- Keeps solder joints and lead ends off the bare aluminium end cover of a 24 V motor.
- Datum: the floor of the cover's room, on the motor axis.
- Room: an octagon 25.8 mm from axis to side at the floor, round a hub 36.7 mm across. Both meet the floor in 0.8 mm radii.
- Wiring: its highest knots come within 0.65 mm of the floor.
- The cover is closed over the wiring, which leaves the part nowhere to go.
- Air inside below 130 °C; no load.
- Quantity: 100,000 a year.

With 0.65 mm between knots and floor, this has to be a film. PET of 0.25 mm insulates far beyond 24 V, stands the heat and leaves 0.4 mm free.

The outline follows from lying flat. The 0.8 mm radii leave a flat floor from 38.2 mm diameter at the hub out to 25.1 from the axis at the sides. I cut the hole at 38.8 and the octagon at 25 from axis to side, with 3 mm corners, so the film doesn't ride up. It needs no glue, because the closed cover keeps it in. A flat shape with no close fits suits a steel-rule die.

CAD program (FreeCAD, mm):

```python
"""Insulating ring."""

import FreeCAD as App
import Part
from FreeCAD import Vector
from math import cos, pi, radians, sin, tan

ROOM_R = 3
POLES = 8
POLE_ANGLE = 360 / POLES
RING, RING_HOLE_D, RING_T = 25, 38.8, 0.25


def turned(x, y, angle):
    """The point x, y turned about the axis."""
    c, s = cos(radians(angle)), sin(radians(angle))
    return x * c - y * s, x * s + y * c


def octagon_corners(side):
    return [Vector(*turned(side, side * tan(pi / POLES), k * POLE_ANGLE), 0) for k in range(POLES)]


corners = octagon_corners(RING)
outline = Part.makePolygon(corners + corners[:1])
ring = Part.Face(outline).extrude(Vector(0, 0, RING_T))
upright = [e for e in ring.Edges if abs(e.CenterOfMass.z - RING_T / 2) < 1e-4]
ring = ring.makeFillet(ROOM_R, upright)
ring = ring.cut(Part.makeCylinder(RING_HOLE_D / 2, RING_T + 2, Vector(0, 0, -1)))

result = ring
Part.show(result)
```
